People will grab the antenna of this outdoor robot. Its post passes freely through a thin plastic shell, so the pull has to go into the frame below. This part links the two.

Datum: the antenna's axis and the top of the floor plate.
- Floor plate: 5 mm aluminium with three M5 threads on a 42 circle, one of them pointing inboard. The plate ends 26 mm outboard of the axis.
- Post: M22 × 1.5 male thread, reaching 14 mm below its seat. The seat is a 26 mm collar, 95 mm above the floor.
- A 5 mm coaxial lead comes down inside the post and must leave inboard, 27 mm above the floor, through a grommet for a 12 mm hole.
- Load: 50 N sideways at the antenna's tip, 520 mm above the floor.
- Spray, -25 to +50 °C.
- Quantity: 120 a year.

Everything but the lead's exit and the screw holes is round, so it is turned from 6061-T6 bar and anodised.

The foot is 52 across, as wide as the plate's edge allows, because width lowers the screw load. The pull makes 50 × 0.52 = 26 N m at the floor, which puts about 450 N on the worst M5 screw. A 5.5 mm foot takes the screw heads beside the 30 mm body.

The tube is 30 outside with a 20.5 bore, which leaves 4 mm of wall round the M22 thread and a free way for the lead. The thread runs 17 deep, so the post seats on its collar before its end bottoms.

The 12 mm side hole faces inboard, 27 up. It is the tube's weakest section: about 25 N m on some 1,250 mm³ gives 20 MPa, so the hole needs no thickening round it. The foot works harder. As it tips on its edge, some 750 N press there, 11 mm outside the tube: 8.3 N m on a section 42 wide and 5.5 thick, or about 39 MPa. 6061-T6 yields at some 240, so the foot holds too, but it is the last place to save metal.

The part in FreeCAD (millimetres):

```python
"""Antenna socket."""

import math
import FreeCAD as App
import Part
from FreeCAD import Vector

TAIL_Z = 296
ANTENNA_SEAT_Z = TAIL_Z - 6
ANTENNA_LEAD_Z = 222
ANTENNA_LEAD_D = 12
FLOOR_Z = 190
FLOOR_T = 5
FLOOR_TOP = FLOOR_Z + FLOOR_T


def ring(count, pcd, start=0):
    return [(pcd / 2 * math.cos(a), pcd / 2 * math.sin(a)) for a in (math.radians(start + 360 * i / count) for i in range(count))]


def contour(profile):
    """Radius and height along a turned profile of (diameter, z); a third number chamfers that corner."""
    points, out = [Vector(p[0] / 2, 0, p[1]) for p in profile], []
    for i, (p, here) in enumerate(zip(profile, points)):
        near = (points[i - 1], points[(i + 1) % len(points)])
        out += [here + (v - here).normalize() * p[2] for v in near] if len(p) > 2 else [here]
    return out


def turn(profile):
    points = contour(profile)
    section = Part.Face(Part.makePolygon(points + points[:1]))
    return section.revolve(Vector(0, 0, 0), Vector(0, 0, 1), 360)


CLEAR = {3: 3.4, 4: 4.5, 5: 5.5, 6: 6.6, 8: 9}
SOCKET_H, SOCKET_FOOT_T, SOCKET_THREAD, SOCKET_SCREWS = ANTENNA_SEAT_Z - FLOOR_TOP, 5.5, 17, ring(3, 42)
ANTENNA_SOCKET = [(20.5, 0), (52, 0, 0.5), (52, SOCKET_FOOT_T), (30, SOCKET_FOOT_T, 1.5), (30, SOCKET_H, 0.5), (20.5, SOCKET_H, 0.9)]
SOCKET_WINDOW = Vector(0, 0, ANTENNA_LEAD_Z - FLOOR_TOP)


def make_antenna_socket():  # stands on the floor plate, so that a pull on the antenna spares the shell
    socket = turn(ANTENNA_SOCKET)
    socket = socket.cut(Part.makeCylinder(22 / 2, SOCKET_THREAD, Vector(0, 0, SOCKET_H - SOCKET_THREAD)))  # M22 x 1.5
    for x, y in SOCKET_SCREWS:
        socket = socket.cut(Part.makeCylinder(CLEAR[5] / 2, SOCKET_FOOT_T, Vector(x, y, 0)))
    socket = socket.cut(Part.makeCylinder(ANTENNA_LEAD_D / 2, ANTENNA_SOCKET[4][0] / 2 + 1, SOCKET_WINDOW, Vector(1, 0, 0)))
    return socket.removeSplitter()


result = make_antenna_socket()
Part.show(result)
```
